This box sits outside the right-hand wall of a serving robot's tray carrier, flush with the wall's front edge and with its middle 988 mm above the floor, and holds two ultrasonic sensors, one looking ahead and one to the right, and a small distance sensor that must see the floor 225 mm ahead of the box's front, so that the robot stops at a step. Each ultrasonic sensor has two 19.8 mm sleeves, 23 mm apart, on a 45 x 20 mm board, 1.6 mm thick, whose front lies 10.5 mm behind the outer surface; the distance sensor measures 11 x 14 x 7 mm with a 7 mm lens, and a 3.8 mm lead arrives from below. The wall is 2 mm sheet that can be drilled and reached from inside, guests will poke at the sensors, and 200 are needed a year.

Openings on four sides and a slanted seat would need a mould with several slides, too much for 200 a year. The box is sintered from PA12 and painted. It measures 34 x 52 x 58 mm with 2 mm walls, and stays open toward the carrier, whose wall closes it.

Three bosses take tapping screws from inside the carrier, so none show on the sides. The sensors' holes are 20.2 mm, because printed holes scatter; adhesive fills the play. Two screws through the roof end just behind the upper ends of the ultrasonic boards and stop these ends when someone pushes. A push on a lower sleeve, about 34 mm further down, is left to the adhesive: a poke of 50 N on a ring of pi x 20 x 2 = 126 mm2 makes 0.4 MPa, and hot melt bears over 1 MPa.

The distance sensor sits 35 mm behind the front, about 960 mm up. To see 225 mm ahead it must lean by atan(260 / 960), or 15 degrees, so a wedge with a 7.2 mm window is printed into the floor. Beside it, the floor is thinned to 1.6 mm round a flatted 8 mm hole, where a strain-relief bushing snaps in.

The model, in CadQuery:

```python
"""Right sensor box, mirrored from the left one. It faces -y and lies on the -x side of the origin, which is on the wall's outside, at the box's front and half its height (988 above the floor)."""

import cadquery as cq

SIDES = (1, -1)
BED = 0.2
BOX_W = 34
BOX_D = 52
BOX_H = 58
BOX_WALL = 2
BOX_SIDE_SONAR = 32
BOX_SCREWS, BOX_FRONT_BOSS = [(5.5, 0), (46.5, -12), (46.5, 12)], 9  # behind the front, above the middle
ROOF_SCREWS, ROOF_BOSS, BOX_PILOT = [(24, 13.7), (20.3, 26)], (7, 6), 2.3  # one stands behind the upper end of each sonar's board, and stops that end against a push
SONAR_PITCH = 23
BOX_SONAR_HOLE = 20.2  # printed holes scatter; the adhesive fills the play
BOX_LEAD = (8, 20)  # from the wall, behind the front
FLOOR_SENSOR, FLOOR_SENSOR_AT, FLOOR_LENS_D = (11, 14), (9, 35), 7
FLOOR_SENSOR_LEAN, FLOOR_SENSOR_SEAT = 15, 4  # it leans on a wedge and looks through the box's floor at a spot 225 ahead of the box's front
RELIEF_HOLE = 8
RELIEF_FLATS = 7.3
RELIEF_PANEL = 1.6
CANS = [(0, s * SONAR_PITCH / 2) for s in SIDES]


def make_left_sensor_box():
    """Open toward the carrier's wall, which closes it."""
    block = cq.Workplane("XY").box(BOX_W, BOX_D, BOX_H, centered=(False, False, True))
    cavity = cq.Workplane("XY", origin=(0, BOX_WALL, 0)).box(
        BOX_W - BOX_WALL, BOX_D - 2 * BOX_WALL, BOX_H - 2 * BOX_WALL, centered=(False, False, True)
    )
    box = block.edges("|X or >X").fillet(1.5).cut(cavity)

    for screws, length in ((BOX_SCREWS[:1], BOX_FRONT_BOSS), (BOX_SCREWS[1:], BOX_W - BOX_WALL)):  # bosses
        box = box.union(
            cq.Workplane("YZ")
            .pushPoints(screws)
            .rect(7.4, 7)
            .pushPoints(screws)
            .circle(BOX_PILOT / 2)
            .extrude(length)
        )
    roof = cq.Workplane("XY", origin=(0, 0, BOX_H / 2))
    box = box.union(roof.pushPoints(ROOF_SCREWS).circle(ROOF_BOSS[0] / 2).extrude(-ROOF_BOSS[1]))
    box = box.cut(roof.pushPoints(ROOF_SCREWS).circle(BOX_PILOT / 2).extrude(-ROOF_BOSS[1]))

    for plane, origin in (("XZ", (BOX_W / 2, 0, 0)), ("YZ", (BOX_W, BOX_SIDE_SONAR, 0))):
        box = box.cut(
            cq.Workplane(plane, origin=origin)
            .pushPoints(CANS)
            .circle(BOX_SONAR_HOLE / 2)
            .extrude(BOX_WALL, both=True)
        )

    # for the lead's bushing, in a floor that is thinned for it
    lead = cq.Workplane("XY", origin=(*BOX_LEAD, -BOX_H / 2))
    flats = lead.rect(RELIEF_HOLE, RELIEF_FLATS).extrude(BOX_WALL)
    box = box.cut(lead.circle(RELIEF_HOLE / 2).extrude(BOX_WALL).intersect(flats))
    box = box.cut(
        cq.Workplane("XY", origin=(*BOX_LEAD, RELIEF_PANEL - BOX_H / 2))
        .circle(RELIEF_HOLE / 2 + 2)
        .extrude(BOX_WALL)
    )

    # the floor sensor's wedge and window
    seat = cq.Workplane("XY").transformed(
        rotate=(-FLOOR_SENSOR_LEAN, 0, 0),
        offset=(*FLOOR_SENSOR_AT, FLOOR_SENSOR_SEAT - BOX_H / 2),
    )
    wedge = seat.rect(*FLOOR_SENSOR).extrude(-2 * FLOOR_SENSOR_SEAT).intersect(block)
    window = seat.circle((FLOOR_LENS_D + BED) / 2).extrude(-2 * FLOOR_SENSOR_SEAT)
    return box.union(wedge).cut(window)


part = make_left_sensor_box()

result = part.mirror("YZ")
```
